An angler sets a reel's drag by turning an aluminium star wheel on the crank shaft. This part sits in the star's hub and turns that motion into thrust. Heights are from the end of the steel sleeve that it pushes, outward.
- Shaft: hardened steel, thread M8 x 0.5 from -1.4 mm outward, cut by two flats 6.5 mm apart.
- Sleeve end: 8 to 11.3 mm across; it doesn't turn with the star.
- Star hub: bore 11.5 mm, from 1.0 to 3.8 mm. Nothing may stand above 3.8 mm.
- A fixed ball bearing round the sleeve has a 12 mm bore and its face at 0.2 mm; the part must enter it as the drag wears.
- Thrust: up to 1.4 kN, turned under load, with about 1.6 N m between star and part.
- Salt spray, grease. Yearly quantity: 6,000.

An aluminium thread under 1.4 kN would soon wear on hardened steel, and the star shouldn't rub on the sleeve either. So the thread and the thrust face go into phosphor bronze, turned and tapped on the bar.

The nut is 3.8 mm high and ends flush with the star, which gives seven and a half turns of thread. The shaft's flats leave only about 60 % of each turn, but the shear is still only around 30 MPa.

Its nose is 10.8 mm across. It covers most of the sleeve's end, at about 34 MPa, and passes through the 12 mm bearing with 0.6 mm to spare all round. A short cone leads from the nose to the head.

The head is 11.54 mm, knurled, and pressed 2.8 mm deep into the 11.5 mm hub. The knurl carries the 1.6 N m. The thrust goes straight from sleeve to thread, so the press fit doesn't have to hold it.

The model, in CadQuery:

```python
"""Drag nut. Z runs outward, and the sleeve's end, the brief's zero, lies at Z = 57.2. Thread and knurl are drawn plain."""

import cadquery as cq

OUTER_BEARING = 53.4
SLEEVE_END = 57.2
NOSE_END = OUTER_BEARING + 4  # the bearing's outer face, not the nut's own nose
STAR_TOP = 61
STAR_GAP = 0.8  # from the bearing's face to the start of the hub's bore, at full drag: room for the drag's tolerance and wear
STAR_WEB = NOSE_END + STAR_GAP
STAR_BORE = 11.5
DRAG_NUT_OUT = [(5.4, SLEEVE_END), (5.4, STAR_WEB - 0.5), (STAR_BORE / 2 + 0.02, STAR_WEB), (STAR_BORE / 2 + 0.02, STAR_TOP)]

outside = DRAG_NUT_OUT
inside = [(4, SLEEVE_END), (4, STAR_TOP)]

body = (
    cq.Workplane("XZ")
    .polyline(outside + inside[::-1])
    .close()
    .revolve(360, (0, 0, 0), (0, 1, 0))
)

result = body
```
